Between a picking robot's tool flange and its suction cup holder, this piece carries the load and the vacuum. The flange above is 63 mm across, with a 0.5 mm chamfer round its face, and has a recess 41 mm across and 4 mm deep with a 2 mm O-ring, four M6 threads on a 50 mm circle at 45 degrees, and a 6 mm pin on that circle at 0 degrees, standing out 6 mm. Blow-off air arrives through its middle. The holder's face lies 74 mm below, with a recess 34 mm across and 4.5 mm deep for another 2 mm O-ring, and four 5.5 mm holes on a 50 mm circle, the first at 0 degrees. A 20 mm vacuum tube enters from the side at 180 degrees, 32 mm below the flange. Tool and pack weigh 3 kg and can see 110 m/s², over open food. 150 a year.

The side load is 3 × 110 = 330 N, small for a body this thick, so I save mass with acetal, which also stands washing. It is turned from bar, then drilled.

The body is 76 mm across and narrows to 68 mm at the foot. A 26 mm bore joins the blow-off air, the side port and the cup. A pilot at each end, 2.5 mm high above and 3 mm below, centres the piece and leaves its O-ring 1.5 mm of room.

The flange screws enter from below through 13 mm pockets and grip 47 mm of plastic. They pass 5.5 mm beside the port's bore. The holder's M5 threads lie between them, 45 degrees round. The tube presses 16 mm deep into a bore 0.08 mm undersize, against a step, and a set screw from the top face secures it. That screw stands 27 mm from the middle, so its hole reaches 27 + 2.5 = 29.5 mm and the flange's face, which reaches 31 mm, covers it by 1.5 mm. At 29 mm the hole would reach 31.5 mm, and a slit up to 0.5 mm wide would let in wash water, which could drip onto the food later. The tube ends 22 mm from the middle, so the screw still bears on it.

CAD program (build123d, mm):

```python
"""Tool adapter."""

import math
from build123d import *

FLANGE_PCD = 50
FLANGE_RECESS = 41
ADAPTER_D, ADAPTER_FOOT_D, ADAPTER_H, PORT_Z = 76, 68, 74, -32
VACUUM_BORE = 26
ELBOW_D = 20
ELBOW_WALL = 1.5
ELBOW_FROM = 22
ELBOW_SCREW = (-27, 0)  # set screw on the vacuum tube, which the names here call elbow; the flange's face covers its hole
ADAPTER_GRIP = 47
ADAPTER_HEAD_ROOM = 13
HOLDER_PILOT = 34
PITCH = {3: 0.5, 4: 0.7, 5: 0.8, 6: 1, 8: 1.25, 10: 1.5, 12: 1.75, 16: 2}
TAP_DRILL = {3: 2.5, 4: 3.3, 5: 4.2, 6: 5, 8: 6.8, 10: 8.5, 12: 10.2, 16: 14}


def circle_of(d, count, start=0):
    """Points evenly spaced on a circle of diameter d."""
    return [(d / 2 * math.cos(math.radians(start + 360 * k / count)), d / 2 * math.sin(math.radians(start + 360 * k / count))) for k in range(count)]


def half_section(points, plane=Plane.XZ):
    """The sketch of a turned shape from (diameter, height) points."""
    with BuildSketch(plane) as sketch:
        with BuildLine():
            Polyline(*[(d / 2, z) for d, z in points], close=True)
        make_face()
    return sketch.sketch


def holes(d, start, end, points=((0, 0),), plane=Plane.XY, lead=0):
    """Holes in the piece in hand, with a lead-in chamfer at their start."""
    way = math.copysign(1, end - start)
    mouth = [(d + 2 * lead, start), (d, start + way * lead)] if lead else [(d, start)]
    cutter(mouth + [(d, end), (0, end), (0, start)], points, plane)


def tapped(d, start, depth, points=((0, 0),), plane=Plane.XY):
    """Blind metric threads, with the tap drill's run-on and point; depth is signed."""
    way, core = math.copysign(1, depth), TAP_DRILL[d]
    floor = start + depth + way * 3 * PITCH[d]
    cutter([(d, start), (d, start + depth), (core, start + depth), (core, floor), (0, floor + way * 0.18 * core), (0, start)], points, plane)


def cutter(outline, points, plane):
    tool = Solid.revolve(half_section(outline).face(), 360, Axis.Z)
    add([plane.location * Pos(x, y) * tool for x, y in points], mode=Mode.SUBTRACT)


FLANGE_SCREWS = circle_of(FLANGE_PCD, 4, 45)
FLANGE_DOWEL = (FLANGE_PCD / 2, 0)
HOLDER_SCREWS = circle_of(FLANGE_PCD, 4)
ADAPTER_OUTSIDE = [(FLANGE_RECESS - 0.7, 2.5), (FLANGE_RECESS - 0.1, 2.2), (FLANGE_RECESS - 0.1, 0), (ADAPTER_D - 2, 0), (ADAPTER_D, -1), (ADAPTER_D, -50), (ADAPTER_FOOT_D, -60),
                   (ADAPTER_FOOT_D, -ADAPTER_H), (HOLDER_PILOT - 0.1, -ADAPTER_H), (HOLDER_PILOT - 0.1, -ADAPTER_H - 2.7), (HOLDER_PILOT - 0.7, -ADAPTER_H - 3)]

with BuildPart() as adapter:
    revolve(half_section([(VACUUM_BORE, ADAPTER_OUTSIDE[0][1]), *ADAPTER_OUTSIDE, (VACUUM_BORE, -ADAPTER_H - 3)]), Axis.Z)
    holes(6.6, 3, -ADAPTER_H, FLANGE_SCREWS)
    holes(ADAPTER_HEAD_ROOM, -ADAPTER_H, -ADAPTER_GRIP, FLANGE_SCREWS)
    holes(6.1, 0, -8, [FLANGE_DOWEL])
    tapped(5, -ADAPTER_H, 14, HOLDER_SCREWS)
    holes(5, 0, PORT_Z, [ELBOW_SCREW])
    holes(ELBOW_D - 0.08, -ADAPTER_D / 2, -ELBOW_FROM, [(0, PORT_Z)], Plane.YZ)
    holes(ELBOW_D - 2 * ELBOW_WALL, -ELBOW_FROM, 0, [(0, PORT_Z)], Plane.YZ)

result = adapter.part
```
